A screw moves and guides the 14 g optical pick-up of a car CD player. Lengths count back from the outer face of the front bearing tab, in mm.

- Bearings: plastic bushes, bore 2.12 at the outer face. The front one runs from 0 to 4.5 and ends in a 45-degree cone, opening from 2.2 to 3.2 diameter. The rear one runs from 61 to 65.5.
- A spring leaf behind the rear bush pushes the screw forwards with 1 N, and needs the shaft to stand 0.5 out.
- The pick-up's nut, M3 x 0.5, works between 11 and 58.5. It goes on from the rear. A second leaf, screwed to the pick-up, presses on the thread from below with 0.6 N.
- A pressed-on pinion, bore 2.92, sits from 6 to 10.
- Up to 2,150 rpm, no end play, no rust. 60,000 a year.

At this volume the thread is rolled, not cut. The screw is stainless steel 304, cold headed to a blank of 2.675 mm where the thread will rise to 3 mm. It runs from 10.5 to 60.3 mm, just past the nut's travel at both ends, with a short run-out in front.

Both journals are 2 mm, giving 0.12 mm of play in the bushes. At the front a 45-degree shoulder from 3.9 to 4.4 mm sits in the bush's cone. The leaf's 1 N holds it there, which removes end play and centres the screw. The rear journal is turned, ends at 66 mm and is rounded where the leaf presses. Being thinner than the thread's core, it lets the nut on.

The pinion's seat is 3 mm and knurled, 0.08 mm larger than the bore.

Pick-up and leaf load the thread with at most 0.14 + 0.6 = 0.74 N. The leaf rides on the pick-up, so the nut pushes back on the screw with the same 0.6 N. Only the pick-up's 0.14 N bends the screw, by about 0.002 mm at mid-span.

The model, in FreeCAD:

```python
"""Feed screw."""

import math

import FreeCAD as App
import Part
from FreeCAD import Vector

PIN = 3
SCREW_Y = (4, 69.5)
SCREW_PITCH = 0.5
JOURNAL = 2
THRUST_SET = 0.5
BUSH_L = 4.5
BUSH_FLOOR = 1.3

FEED_ENDS, JOURNAL_END, FEED_THREAD = (BUSH_FLOOR, SCREW_Y[1] - SCREW_Y[0] + THRUST_SET), BUSH_L - 0.6, (10.5, 60.3)  # from the front tab
FEED_BLANK = PIN - 0.65 * SCREW_PITCH  # the thread is rolled up from this

(front, rear), (start, end), r = FEED_ENDS, FEED_THREAD, JOURNAL / 2
c45 = math.sqrt(0.5)

front_arc = Part.Arc(
    Vector(r - 0.2, 0, front),
    Vector(r - 0.2 + 0.2 * c45, 0, front + 0.2 - 0.2 * c45),
    Vector(r, 0, front + 0.2),
).toShape()
side = Part.makePolygon([
    Vector(r, 0, front + 0.2),
    Vector(r, 0, JOURNAL_END),
    Vector(PIN / 2, 0, JOURNAL_END + 0.5),
    Vector(PIN / 2, 0, start - 1),
    Vector(FEED_BLANK / 2, 0, start - 0.5),
    Vector(FEED_BLANK / 2, 0, start - 0.1),
    Vector(PIN / 2, 0, start),
    Vector(PIN / 2, 0, end),
    Vector(r, 0, end + 0.5),
    Vector(r, 0, rear - 0.9),
])
rear_arc = Part.Arc(
    Vector(r, 0, rear - 0.9),
    Vector(r - 0.9 + 0.9 * c45, 0, rear - 0.9 + 0.9 * c45),
    Vector(r - 0.9, 0, rear),
).toShape()
core = Part.makePolygon([
    Vector(r - 0.9, 0, rear),
    Vector(0, 0, rear),
    Vector(0, 0, front),
    Vector(r - 0.2, 0, front),
])

profile = Part.Face(Part.Wire([front_arc] + side.Edges + [rear_arc] + core.Edges))
result = profile.revolve(Vector(0, 0, 0), Vector(0, 0, 1), 360)
Part.show(result)
```
